Behind the piston of a 32 mm air cylinder, this part shuts in a ring magnet (29 x 22) and a wear ring, both 2.8 mm thick, and carries the soft ring that stops the return stroke with up to 3.1 kN. The piston's hub is 22 mm across, with a 0.3 mm chamfer round its end, ends 3 mm behind the piston's face and has a 14 mm recess, 1.8 deep, on the axis; an M6 x 16 screw with a 10 x 6 mm head comes from the rear and clamps this part and the piston to the piston rod. The soft ring is 28 mm across and 2 thick, with a 15.6 mm hole, and lands on an end cover with an 18 mm pocket, 5.5 deep; air from that end must reach the piston at once, and 1,000 are made yearly.

The soft ring pushes on the disc out to 28 mm, but the hub, with its chamfer, supports it only to 21.3. That leaves a 3.3 mm overhang, which a 2 mm disc of 6061-T6 bears with little to spare by estimate, so it needs an endurance test.

The disc is 31 mm across and covers the magnet and most of the wear ring. A 1 mm chamfer on its rear rim lets air in past it.

The soft ring snaps over a 17 mm collar onto a 16 mm neck, 2 mm long. The collar enters the cover's pocket with 0.5 mm to spare all round.

An 11 mm pocket sinks the screw head by 3.5 of its 6 mm, so the head clears the pocket's floor by 2 mm. A 13.94 mm pilot centres the disc in the hub.

The whole part is round and is turned from bar in one chucking, the pilot being formed with the parting blade.

The model, in OpenSCAD:

```openscad
// Magnet holder.

$fn = 96;

ROD_D = 16;
PILOT_PLAY = 0.06;  // off each centring spigot
EDGE = 0.3;
SCREW_HOLE_D = 6.6;
HOLDER_D = 31;
HOLDER_T = 2;
HOLDER_EDGE = 1;  // the chamfer lets the air in behind the piston
HOLDER_PILOT_D = 14;
HOLDER_PILOT_H = 1.5;
COLLAR_D = 17;  // keeps the rear bumper on the holder
COLLAR_H = 1;
HEAD_POCKET_D = 11;
HEAD_POCKET_DEPTH = 3.5;
BUMPER_T = 2;
HOLDER_HUB_H = BUMPER_T + COLLAR_H;

pilot = HOLDER_PILOT_D - PILOT_PLAY;
top = HOLDER_T + HOLDER_PILOT_H;
eps = 0.01;

module body() {
    rotate_extrude()
        polygon([
            [0, -HOLDER_HUB_H],
            // collar
            [COLLAR_D / 2 - EDGE, -HOLDER_HUB_H],
            [COLLAR_D / 2, -HOLDER_HUB_H + EDGE],
            [COLLAR_D / 2, -BUMPER_T],
            // the bumper's neck
            [ROD_D / 2, -BUMPER_T],
            [ROD_D / 2, 0],
            // disc
            [HOLDER_D / 2 - HOLDER_EDGE, 0],
            [HOLDER_D / 2, HOLDER_EDGE],
            [HOLDER_D / 2, HOLDER_T],
            // pilot
            [pilot / 2, HOLDER_T],
            [pilot / 2, top - EDGE],
            [pilot / 2 - EDGE, top],
            [0, top]
        ]);
}

module screw_hole() {
    translate([0, 0, -HOLDER_HUB_H - eps]) {
        cylinder(d = SCREW_HOLE_D, h = HOLDER_HUB_H + top + 2 * eps);
        cylinder(d = HEAD_POCKET_D, h = HEAD_POCKET_DEPTH + eps);
    }
}

difference() {
    body();
    screw_hole();
}
```
